In a levitated pump, a magnetic bearing core and a motor core sit in one aluminium column of Ø110 bore. We need a distance piece that keeps their facing ends 22 mm apart while the cores are stacked and the column, heated to 130 °C, is lowered over them. Measured from the column's axis, the cores reach a radius of 55.05 mm, winding heads fill the space out to 40.5 mm, and loose leads run lengthwise out to 50 mm. The stack above weighs less than 10 kg. The piece stays in purged vacuum at up to 80 °C. There are two in each pump, 800 a year.

Only the length matters much, so this is a plain ring, 22 mm long, turned with square ends.

The outside is Ø109.9. That is 0.1 mm loose in the column, so the ring takes no part in the shrink fit that grips the cores. The bore is Ø105, which keeps the wall 2.5 mm away from the leads. The wall is then 2.45 mm thick with 827 mm² of end face, and 100 N of stacked weight presses on it with only 0.12 MPa.

I use 6061-T6. It isn't magnetic, so it doesn't bridge the two cores at their rims, and it expands with the column.

CAD program (CadQuery, mm):

```python
"""Long sleeve."""

import cadquery as cq

CORE_R = 55
LONG_GAP = 22

r0 = CORE_R - 2.5
r1 = CORE_R - 0.05
height = LONG_GAP

result = cq.Workplane("XY").circle(r1).circle(r0).extrude(height)
```
